- Job: ties the two rear corners of a spraying drone's frame together and carries the bending from the rear rotor arms.
- Datum: the beam's middle, x across the aircraft.
- Each corner offers a spigot 25.2 mm wide and 44.25 mm high. It starts at a shoulder at x = ±160 and ends at x = ±91.
- Each spigot has M6 threads on its centre line, from above and below, at x = ±100 and ±144.
- Load: each rotor lifts up to 690 N, 619 mm outboard of its corner. This bends the beam in the vertical plane with 427 N m along its whole length.
- Room: a liquid tank lies 24 mm ahead of the centre line, 39 mm below it and 52 mm above it.
- Outdoors, wet with crop chemicals and fertiliser.
- 500 a year.

The spigots ask for a hollow section, and the load is plain vertical bending. Stock 6061-T6 box of 50.8 × 31.75 × 3.175 mm, tall side upright, has a bore of 44.45 × 25.4 mm. At nominal size that leaves 0.1 mm a side round the spigots for adhesive. But the bore of stock tube can be several tenths of a millimetre off, so a spigot of 25.2 × 44.25 mm may not go in, or may sit loose. Each batch of tube must be measured first, and the corners' spigots milled 0.2 mm smaller than its tightest bore in width and height. Then no die or machined bore is needed.

Stress is 427,000 / 6,337 = 67 MPa in the full section. At the screw holes it is 79 MPa, even if the spigot inside carries nothing. The alloy yields at about 275 MPa.

The beam is sawn to 310 mm, which leaves 5 mm to each corner's shoulder, so the length needs no close tolerance. Four 6.6 mm holes go through top and bottom walls at ±100 and ±144 mm for M6 screws. They back up the bond. The outside is 15.9 mm from the centre line, so 8 mm stays free to the tank ahead. Anodising protects it from the chemicals.

The part in build123d (millimetres):

```python
"""Rear crossbeam. x runs across the aircraft and z up; the beam's middle lies at x = 0, y = 0, z = 545."""

import math
from build123d import *

MID_Z = 545
BEAM_W, BEAM_H, BEAM_WALL = 31.75, 50.8, 3.175
BEAM_TOP, BEAM_BOTTOM = MID_Z + BEAM_H / 2, MID_Z - BEAM_H / 2
CROSS_HALF = 155
CROSS_SCREWS = (100, 144)  # the spigots reach 64 into the beams and are bonded as well as screwed
CLEAR = {3: 3.4, 4: 4.5, 5: 5.5, 6: 6.6, 8: 9, 10: 10.5, 16: 16.5}


def outline(*corners):
    """A face through corners (x, y) or (x, y, radius)."""
    if sum(a[0] * b[1] - a[1] * b[0] for a, b in zip(corners, corners[1:] + corners[:1])) < 0:
        corners = corners[::-1]
    spots, ends = [Vector(c[0], c[1]) for c in corners], []
    for k, spot in enumerate(spots):
        back, on = (spots[k - 1] - spot).normalized(), (spots[(k + 1) % len(spots)] - spot).normalized()
        r, half = (corners[k][2] if len(corners[k]) > 2 else 0), math.radians(back.get_angle(on)) / 2
        ends.append([spot + back * (r / math.tan(half)), spot + (back + on).normalized() * (r / math.sin(half) - r), spot + on * (r / math.tan(half))] if r else [spot])
    edges = []
    for before, here in zip(ends[-1:] + ends, ends):
        if (here[0] - before[-1]).length > 1e-6:
            edges.append(Edge.make_line(before[-1], here[0]))
        if len(here) == 3:
            edges.append(Edge.make_three_point_arc(*here))
    return Face(Wire(edges))


def rect(x0, x1, y0, y1, r=0):
    return outline((x0, y0, r), (x1, y0, r), (x1, y1, r), (x0, y1, r))


def disc(d, x=0, y=0):
    return Face(Wire.make_circle(d / 2, Plane((x, y, 0))))


def prism(face, start, end, plane=Plane.XY, draft=0):
    """The face drawn from start to end along the plane's normal; with draft it narrows toward the end."""
    face = face.face()
    if (face.normal_at().Z > 0) != (end > start):
        face = -face
    face = plane.offset(start) * face
    way = plane.z_dir * (end - start)
    return Solid.extrude_taper(face, way, draft) if draft else Solid.extrude(face, way)


def pad(face, start, end, plane=Plane.XY, draft=0):
    add(prism(face, start, end, plane, draft))


def drill(d, spots, start, end, plane=Plane.XY):
    add([prism(disc(d, *spot), start, end, plane) for spot in spots], mode=Mode.SUBTRACT)


ALONG_X = Plane.YZ  # sketch in y, z; heights are x


def box_section():
    return rect(-BEAM_W / 2, BEAM_W / 2, BEAM_BOTTOM, BEAM_TOP) - rect(BEAM_WALL - BEAM_W / 2, BEAM_W / 2 - BEAM_WALL, BEAM_BOTTOM + BEAM_WALL, BEAM_TOP - BEAM_WALL)


with BuildPart() as beam:
    pad(box_section(), -CROSS_HALF, CROSS_HALF, ALONG_X)
    drill(CLEAR[6], [(way * x, 0) for x in CROSS_SCREWS for way in (-1, 1)], BEAM_BOTTOM, BEAM_TOP)

result = beam.part
```
